Back half of a toy's gamepad, with the battery bay. Datum: parting plane, z toward the face, y up.

- Front-shell outline, per half: (0, 40) to (25, 40); arcs R28/64°, R75/37°, R24/49°, R14/82°; 11 mm straight; R23 back to the middle; wall 1.6. Screw bosses 4.4 across end at z −5.5, at (±17, 32), (±42, −26); screws 2 × 8.
- Board underside z −4.6, with 3 mm kept free below it for legs; back it at (±15.6, −5).
- Three R03 cells along x, at y −1.5, 9.3, 20.1. Contact plates 0.3 thick, 8.4 high: 8 wide at (25.6, 20.1), the plus pole, and (−25.6, −1.5), the minus pole, each with a tag 2.4 wide that runs in to z −6.6 for its lead; 18.8 wide at (−25.6, 14.7), (25.6, 3.9). Springs 5.2 across stand on the plates at the cells' minus ends. Reversed cells must not connect.
- Door: outside z −21.3, 1.5 thick, 59 × 35 about (0, 9.3), with a 10 mm ear to x 39; captive screw 2 × 8 at (34, 9.3), in a cup 6.6 across that stands in to z −18; two 6 mm tongues at x −30.6, y 0.3 and 18.3.
- Shoulder keys 19 × 7, 63° up, about (±25, 12).
- Beeper inside.
- 60,000 a year.

The cells, the board and the door meet in this shell, so one black ABS moulding with 1.6 mm walls forms all their seats. A two-part tool suffices, because the bay, the door seat and the screw wells all open toward the back.

The bay's floor lies 3 mm below the board, clear of the legs, and two posts rise from it to back the board. Contacts slide into dovetail pockets. Their lips let a cell's plus pip through but hold off the flat end of a reversed one. Low ribs part the cells, stops at the minus ends spare the springs in a fall, and moulded signs show the polarity.

Screw wells 4.4 mm wide run in to the front shell's bosses, so 8 mm screws reach them. Six ribs stand 1.8 mm into the front shell and line up the rims. Three 1.6 mm holes let the beeper sound out.

The model, in CadQuery:

```python
"""Remote rear shell."""

import math
import cadquery as cq

DRAFT = 1
BIG_PILOT = 1.6
BIG_CLEAR = 2.4
DOOR_SCREW = 8
PAD_TOP, PAD_FLAT, PAD_THROAT, PAD_THROAT_R = 40, 25, 11, 23
PAD_ARCS = [(28, 64), (75, 37), (24, 49), (14, 82)]  # radius, angle: shoulder, side, grip and tip
PAD_WALL = 1.6
PAD_DRAFT = 1.5
REAR_H, REAR_EDGE = 21.3, 9
SHOULDER_ANGLE = 63
SHOULDER_W = 19
SHOULDER_H = 7
SHOULDER_BASE = 22.8
SHOULDER_R = PAD_ARCS[0][0]
PCB_TOP, PCB_T = -3, 1.6
PCB_Z = PCB_TOP - PCB_T
UNDER_PCB, PCB_POSTS = 3, [(-15.6, -5), (15.6, -5)]  # room for the switches' legs, which stand out 1.9; posts that back the board, clear of all legs
SHELL_SCREWS, SHELL_MEET = [(-17, 32), (17, 32), (-42, -26), (42, -26)], -5.5
PAD_RIB_T, PAD_RIB_H, PAD_RIBS = 1.2, 1.8, [(10, 45), (70, 5), (55, -50)]  # ribs facing these points set the shells to each other
PAD_BOSS_D = 4.4
WELL_D = 4.4
BEEPER_VENTS = [(x, 30) for x in (-5, 0, 5)]
AAA_PITCH = 10.8
BAY_Y, BAY_WALL, BAY_X, BAY_POCKET = 9.3, 1.4, 25.6, 1.3
BAY_FLOOR = PCB_Z - UNDER_PCB - BAY_WALL
BAY_W = 3 * AAA_PITCH + 0.6
CELL_ROWS = [(BAY_Y + AAA_PITCH, 1), (BAY_Y, -1), (BAY_Y - AAA_PITCH, 1)]  # each cell's y, and the end of the bay that its plus points to
RIB_H, STOP_W, MINUS_STOP = 2.2, 2, 4.4  # stops for the cells' ends, which spare the springs in a fall
SIGN_X, SIGN_L, SIGN_W, SIGN_DEPTH = 17, 5, 1, 0.3  # plus and minus signs in the bay's floor
DOOR_T, DOOR_X, DOOR_W, DOOR_SCREW_X, DOOR_EAR_W = 1.5, BAY_X + 3.9, BAY_W + 2, BAY_X + 8.4, 10
DOOR_IN, DOOR_SEAT = DOOR_T - REAR_H, 1.8 - REAR_H
DOOR_CUP_D, DOOR_CUP_TOP = WELL_D + 2.2, DOOR_SEAT + DOOR_T
TONGUE_Y, TONGUE_W = (-9, 9), 6
CONTACT_T = 0.3
CONTACT_W = 8
TAG_W = 2.4


def tan(angle):
    return math.tan(math.radians(angle))


def polar(radius, angle):
    return cq.Vector(radius * math.cos(math.radians(angle)), radius * math.sin(math.radians(angle)), 0)


def block(x0, x1, y0, y1, z0, z1):
    return cq.Workplane().box(abs(x1 - x0), abs(y1 - y0), abs(z1 - z0), centered=False).translate((min(x0, x1), min(y0, y1), min(z0, z1)))


def pin(d, z0, z1, draft=DRAFT, at=(0, 0)):
    """A round post or hole that is d across at z0 and narrows toward z1."""
    h, base, way = abs(z1 - z0), cq.Vector(*at, z0), cq.Vector(0, 0, 1 if z1 > z0 else -1)
    if draft:
        return cq.Workplane(obj=cq.Solid.makeCone(d / 2, d / 2 - h * tan(draft), h, base, way))
    return cq.Workplane(obj=cq.Solid.makeCylinder(d / 2, h, base, way))


def prism(corners, z0, z1, draft=0.0):
    """The outline through the corners, drawn from z0 to z1, narrowing by the draft."""
    if not draft:
        return cq.Workplane(origin=(0, 0, z0)).polyline(corners).close().extrude(z1 - z0)
    start = cq.Wire.makePolygon([cq.Vector(x, y, z0) for x, y in corners], close=True)
    end = start.offset2D(-abs(z1 - z0) * tan(draft), "intersection")[0].moved(cq.Location((0, 0, z1 - z0)))
    return cq.Workplane(obj=cq.Solid.makeLoft([start, end]))


def oblong(width, depth, at=(0, 0)):
    x, y = at
    return [(x - width / 2, y - depth / 2), (x + width / 2, y - depth / 2), (x + width / 2, y + depth / 2), (x - width / 2, y + depth / 2)]


def across(plane, corners, half):
    """A profile in the plane, drawn by half to each side of it."""
    return cq.Workplane(plane).polyline(corners).close().extrude(half, both=True)


def pad_arcs():
    """The arcs down the gamepad's right side: centre, radius, first and last angle; the throat, which is hollow, has a negative radius."""
    arcs, at, angle = [], cq.Vector(PAD_FLAT, PAD_TOP, 0), 90
    for radius, turn in [*PAD_ARCS, (-PAD_THROAT_R, 180 - sum(angle for _, angle in PAD_ARCS))]:
        if radius < 0:
            at = at + polar(PAD_THROAT, angle - 90)
        centre = at - polar(radius, angle)
        arcs.append((centre, radius, angle, angle - turn))
        angle -= turn
        at = centre + polar(radius, angle)
    return arcs


def pad_plan(inset=0.0):
    """The gamepad's outline, drawn in by inset."""
    right = []
    for centre, radius, first, last in pad_arcs():
        points = [centre + polar(radius - inset, angle) for angle in (first, (first + last) / 2, last)]
        right.append([(p.x, p.y) for p in points])
    left = [[(-x, y) for x, y in arc] for arc in right]
    at = left[0][0]
    plan = cq.Workplane().moveTo(*at)
    for start, middle, end in [*left, *(arc[::-1] for arc in reversed(right))]:
        if math.dist(at, start) > 1e-6:
            plan = plan.lineTo(*start)
        plan = plan.threePointArc(middle, end)
        at = end
    return plan.close()


def pad_skin(inset=0.0):
    """The rear half of the gamepad, from the parting down, drawn in by inset."""
    return pad_plan(inset).extrude(REAR_H - inset, taper=PAD_DRAFT).mirror("XY").faces("<Z").edges().fillet(REAR_EDGE - inset)


def shoulder_place(way):
    """Origin at the centre of a shoulder's curve; z points out through its key, y along the remote's depth."""
    c, s = math.cos(math.radians(SHOULDER_ANGLE)), math.sin(math.radians(SHOULDER_ANGLE))
    return cq.Plane(origin=(way * PAD_FLAT, PAD_TOP - SHOULDER_R, 0), xDir=(-s, way * c, 0), normal=(way * c, s, 0))


def shoulder_openings():
    w, h = SHOULDER_W / 2 + 0.25, SHOULDER_H / 2 + 0.25
    corners = [(w + 0.15, 0), (w - 0.1, h), (0.1 - w, h), (-w - 0.15, 0), (0.1 - w, -h), (w - 0.1, -h)]
    return [cq.Workplane(shoulder_place(way)).workplane(offset=SHOULDER_BASE - 1).polyline(corners).close().extrude(SHOULDER_R - SHOULDER_BASE + 2) for way in (1, -1)]


def door(play, z0, z1):
    x, y, ear = DOOR_X + play, DOOR_W / 2 + play, DOOR_EAR_W / 2 + play
    end = DOOR_SCREW_X + ear
    corners = [(-x, -y), (x, -y), (x, -ear), (end, -ear), (end, ear), (x, ear), (x, y), (-x, y)]
    return prism(corners, z0, z1).edges("|Z").fillet(1.5).translate((0, BAY_Y, 0))


def contact_places():
    """For each contact: the bay's end that it lies on, its middle along y, and how many cells it meets."""
    return [(1, BAY_Y + AAA_PITCH, 1), (-1, BAY_Y - AAA_PITCH, 1), (-1, BAY_Y + AAA_PITCH / 2, 2), (1, BAY_Y - AAA_PITCH / 2, 2)]


def battery_bay():
    """The room for three cells, with a dovetail pocket for each contact; its lips keep the flat end of a reversed cell off the plus contact."""
    bay = prism(oblong(2 * (BAY_X - BAY_POCKET), BAY_W, at=(0, BAY_Y)), BAY_FLOOR, -REAR_H, -0.6)
    for way, y, cells in contact_places():
        back, depth = (CONTACT_W + (cells - 1) * AAA_PITCH) / 2 + CONTACT_T + 0.1, BAY_POCKET + 0.5
        dovetail = [(way * (BAY_X - x), y + half) for half, x in [(back, 0), (back - depth, depth), (depth - back, depth), (-back, 0)]]
        bay = bay.union(prism(dovetail[::way], BAY_FLOOR, -REAR_H, -0.6))
    for y in (BAY_Y - AAA_PITCH / 2, BAY_Y + AAA_PITCH / 2):  # low ribs between the cells
        bay = bay.cut(across("YZ", [(y - 0.9, BAY_FLOOR), (y - 0.5, BAY_FLOOR - RIB_H), (y + 0.5, BAY_FLOOR - RIB_H), (y + 0.9, BAY_FLOOR)], 16))
    for y, plus in CELL_ROWS:
        bay = bay.cut(block(-plus * (BAY_X - MINUS_STOP), -plus * (BAY_X - BAY_POCKET), y - STOP_W / 2, y + STOP_W / 2, BAY_FLOOR, BAY_FLOOR - RIB_H))
        for way, length, width in ((plus, SIGN_L, SIGN_W), (plus, SIGN_W, SIGN_L), (-plus, SIGN_W, SIGN_L)):
            bay = bay.union(prism(oblong(length, width, at=(way * SIGN_X, y)), BAY_FLOOR, BAY_FLOOR + SIGN_DEPTH))
    return bay


def screw_wells():
    return [pin(WELL_D, SHELL_MEET - PAD_WALL, -REAR_H, -0.6, at) for at in SHELL_SCREWS]


def rib_place(x, y):
    """Origin at the point of the rim that is nearest to (x, y); x points inward, z up."""
    at, out = cq.Vector(x, PAD_TOP - PAD_WALL, 0), 90
    for centre, radius, first, last in pad_arcs()[:len(PAD_ARCS)]:
        angle = math.degrees(math.atan2(y - centre.y, x - centre.x))
        if last < angle < first:
            at, out = centre + polar(radius - PAD_WALL, angle), angle
    return cq.Location(cq.Plane(origin=at, xDir=polar(-1, out), normal=(0, 0, 1)))


def locating_ribs(skin):
    """Ribs on the rear shell's wall, which end within the skin; their tapered ends stand inside the front shell."""
    root = prism(oblong(2.8, PAD_RIB_T, at=(0.6, 0)), 0, -REAR_H, -0.7)
    tip = across("XZ", [(0.1, 0), (2, 0), (1.9, PAD_RIB_H), (0.6, PAD_RIB_H), (0.12, PAD_RIB_H / 2)], PAD_RIB_T / 2)
    ribs = []
    for facing in PAD_RIBS:
        place = rib_place(*facing)
        ribs.append(cq.Workplane(obj=root.val().moved(place)).intersect(skin))
        ribs.append(cq.Workplane(obj=tip.val().moved(place)))
    return ribs + [rib.mirror("YZ") for rib in ribs]


def tongue_slots():
    return [block(-DOOR_X - BAY_WALL - 1.2, -BAY_X - BAY_WALL - 0.2, BAY_Y + y - TONGUE_W / 2 - 0.3, BAY_Y + y + TONGUE_W / 2 + 0.3, DOOR_IN, DOOR_IN + BAY_WALL) for y in TONGUE_Y]


floor, ledge = PAD_WALL - REAR_H, DOOR_IN + BAY_WALL
door_screw = (DOOR_SCREW_X, BAY_Y)
shell = pad_skin().cut(pad_skin(PAD_WALL))

# battery bay, door seat and screw wells
inside = [
    prism(oblong(2 * (BAY_X + BAY_WALL), BAY_W + 2 * BAY_WALL, at=(0, BAY_Y)), BAY_FLOOR + BAY_WALL, -REAR_H, -0.6),
    door(BAY_WALL, ledge, -REAR_H),
    pin(PAD_BOSS_D, DOOR_SEAT + DOOR_SCREW + 2, DOOR_IN, -0.6, door_screw),
    pin(DOOR_CUP_D + 3, DOOR_CUP_TOP + BAY_WALL, DOOR_IN, 0, door_screw),
]
inside += [pin(WELL_D + 2.4, SHELL_MEET, -REAR_H, -0.6, at) for at in SHELL_SCREWS]
inside += [pin(2.4, BAY_FLOOR + BAY_WALL, PCB_Z - 0.1, at=at) for at in PCB_POSTS]
mid_skin = pad_skin(PAD_WALL / 2)
for feature in inside:
    shell = shell.union(feature.intersect(mid_skin))
for rib in locating_ribs(mid_skin):
    shell = shell.union(rib)

openings = [battery_bay(), door(0.2, DOOR_IN, -REAR_H), *screw_wells()]
openings += [pin(BIG_CLEAR, SHELL_MEET, -REAR_H, 0, at) for at in SHELL_SCREWS]
openings += [pin(DOOR_CUP_D + 0.9, DOOR_IN, DOOR_CUP_TOP, 5, door_screw), pin(BIG_PILOT, DOOR_IN, DOOR_SEAT + DOOR_SCREW + 0.8, 0, door_screw)]
openings += [pin(1.6, -REAR_H, floor + 0.5, 0, at) for at in BEEPER_VENTS]
openings += tongue_slots()
for way, y, cells in contact_places()[:2]:
    openings.append(block(way * (BAY_X - 1), way * BAY_X, y - TAG_W / 2 - 0.3, y + TAG_W / 2 + 0.3, BAY_FLOOR, BAY_FLOOR + BAY_WALL))
openings += shoulder_openings()
for opening in openings:
    shell = shell.cut(opening)

result = shell
```
